Two round arm covers need something to centre on at the lower end of a bearing housing. The datum is the housing's end face, on the joint's axis.

The housing is 48 mm in diameter and takes four M4 screws on a 40 mm circle. The front screw has a cap head 7 mm wide, which also serves as the joint's end stop and must stand proud. The other three are countersunk. A fork turns 6.5 mm above the datum and sweeps over them. A shaft 23 mm in diameter passes through the middle.

The covers' inside radius is 36.3 mm. A 4 mm lead crosses at the front at a radius of about 30 mm, and swings sideways as the fork turns 45° each way.

The stop takes 8 N m of drive torque. One in each arm, so 120 a year.

A flat disc does the whole job, so it is laser cut from 4 mm 6061-T6, then drilled and countersunk. With 6.5 mm available, this leaves 2.5 mm of running gap under the fork.

The diameter is 72 mm. That gives the covers 0.3 mm of play all round: they slide on without force and still stay centred. The bore is 26 mm, 1.5 mm clear of the shaft.

Three holes are countersunk to 9.2 mm, and their heads lie just under the face. The front hole is a plain 4.5 mm one, so its cap head stands up as the stop. At 20 mm radius it meets 8 / 0.02 = 400 N.

A curved notch, open to the rim, passes the lead. It reaches in to 27 mm radius and at least 30° to each side, which gives the lead room to swing as the fork turns.

The part in CadQuery (millimetres):

```python
"""Cover ring. Centres the deltoid covers; the cable passes its notch."""

import math
import cadquery as cq

CLEAR = {2: 2.4, 2.5: 2.9, 3: 3.4, 4: 4.5, 5: 5.5, 6: 6.6, 8: 9}  # ISO 273 medium
SINK_D = 9.2
BEAM_T = 4
MEDIUM_SCREWS = 4
MEDIUM_CIRCLE = 40
MEDIUM_OUTPUT_D = 23
COVER = 2.2
SHOULDER_BALL = 43
TWIST_SEAM = 127
DELTOID = ((0, SHOULDER_BALL), (-30, 42.5), (-75, 40), (-TWIST_SEAM, 38.5))
COVER_PLAY = 0.3


def sin(angle):
    return math.sin(math.radians(angle))


def cos(angle):
    return math.cos(math.radians(angle))


def polar(radius, angle, about=(0, 0)):
    return about[0] + radius * cos(angle), about[1] + radius * sin(angle)


def hole_circle(d, count, start=0):
    return [polar(d / 2, start + 360 * k / count) for k in range(count)]


RING_HOLES = hole_circle(MEDIUM_CIRCLE, MEDIUM_SCREWS)  # the first takes the stop screw

radius = DELTOID[-1][1] - COVER - COVER_PLAY
middle, half = radius - 1, 16 / 2  # the notch's centre line and half its width

notch = (
    cq.Workplane("XY")
    .moveTo(*polar(middle - half, -30))
    .threePointArc((middle - half, 0), polar(middle - half, 30))
    .threePointArc(polar(half, 120, polar(middle, 30)), polar(middle + half, 30))
    .threePointArc((middle + half, 0), polar(middle + half, -30))
    .threePointArc(polar(half, -120, polar(middle, -30)), polar(middle - half, -30))
    .close()
    .extrude(BEAM_T)
)

ring = (
    cq.Workplane("XY")
    .circle(radius)
    .circle((MEDIUM_OUTPUT_D + 3) / 2)
    .extrude(BEAM_T)
    .faces(">Z")
    .workplane(origin=(0, 0, BEAM_T))
    .pushPoints(RING_HOLES[:1])
    .hole(CLEAR[4])
    .pushPoints(RING_HOLES[1:])
    .cskHole(CLEAR[4], SINK_D, 90)
    .cut(notch)
)

result = ring
```
